A sensor post stands on the head of a driverless pallet truck. Its foot has to bridge a gap in the structure below, through which parts of the lift rise.

Datum: the middle of four M8 screws, which stand 37.5 mm ahead and behind and 85 mm to each side.
- The post is a 50 x 80 x 4 mm steel tube, 80 mm across the truck, centred 14.5 mm ahead of the datum. It is fixed to the foot for good.
- From 37.5 mm ahead of the datum to the rear edge, the foot is supported only beyond 62 mm to each side.
- Eight leads of up to 5 mm come up side by side into the tube, about 61 mm wide in all.
- The room is 95 mm fore and aft, centred on the datum.
- Someone may lean on the post with 400 N, 450 mm above the foot. The sensors on it must stay aligned.

300 a year.

Stiffness matters more than strength here, since a small tilt at the foot grows toward the sensors. A thick flat plate gives it cheaply: 15 mm S235, laser-cut, with the tube welded on top.

The plate is 95 mm deep and 200 mm wide, which leaves 15 mm of plate outside the screws' axes at each side. Their holes are 9 mm. A sideways push gives 400 × 450 = 180 N·m; across screws 170 mm apart, that is 1.06 kN a side. The plate bends over 45 mm between tube and screws: 1,060 × 45/(95 × 15²/6) = 13 MPa. At such a stress it hardly gives.

A push fore or aft is harder on the foot, as the screws stand only 75 mm apart that way: 180/0.075 = 2.4 kN a pair, or 1.2 kN a screw, which is little for an M8. Half the moment, 90 N·m, twists the plate on each side of the tube: 90,000/(0.3 × 95 × 15²) = 14 MPa in shear. Over the 45 mm to the screws it turns by 90,000 × 45/(80,000 × 0.3 × 95 × 15³) = 0.5 mrad, or 0.24 mm at the height of the push, and springs back.

The leads pass through a slot of 70 x 20 mm with 6 mm corners, 23.5 mm ahead of the datum. It lies just inside the tube's front wall, so the weld runs round it undisturbed and an edge trim still fits.

The model, in CadQuery:

```python
"""Post foot. It spans the opening below, a finger gap above the parts of the lift that rise there.

x runs to the rear, and the datum between the screws lies at x = -82.5, y = 0. The underside is z = 0.
"""

import cadquery as cq

SIDES = (-1, 1)
SEAM_X = -130
PLATE_T = 10
FINGER_GAP = 25  # ISO 13854: what is left between the foot's rear edge and the lift behind it where they come closest
TAIL_X = -PLATE_T - FINGER_GAP
ROOF_X = (SEAM_X + TAIL_X) / 2
BAR_W = 20
BAR_X = (SEAM_X + BAR_W / 2, TAIL_X - BAR_W / 2)
FOOT_T = 15
FOOT_W, FOOT_SCREW_Y, POST_WAY = 200, 85, (-106, 20, 70, 6)
CLEAR = {3: 3.4, 4: 4.5, 5: 5.5, 6: 6.6, 8: 9, 10: 11}


def slot(centre, width, height, radius):
    """A block of the foot's thickness with rounded upright edges."""
    return (
        cq.Workplane("XY")
        .center(*centre)
        .rect(width, height)
        .extrude(FOOT_T)
        .edges("|Z")
        .fillet(radius)
    )


FOOT_HOLES = [(x, side * FOOT_SCREW_Y) for x in BAR_X for side in SIDES]

result = (
    slot((ROOF_X, 0), TAIL_X - SEAM_X, FOOT_W, 3)
    .cut(slot((POST_WAY[0], 0), *POST_WAY[1:]))
    .cut(cq.Workplane("XY").pushPoints(FOOT_HOLES).circle(CLEAR[8] / 2).extrude(FOOT_T))
)
```
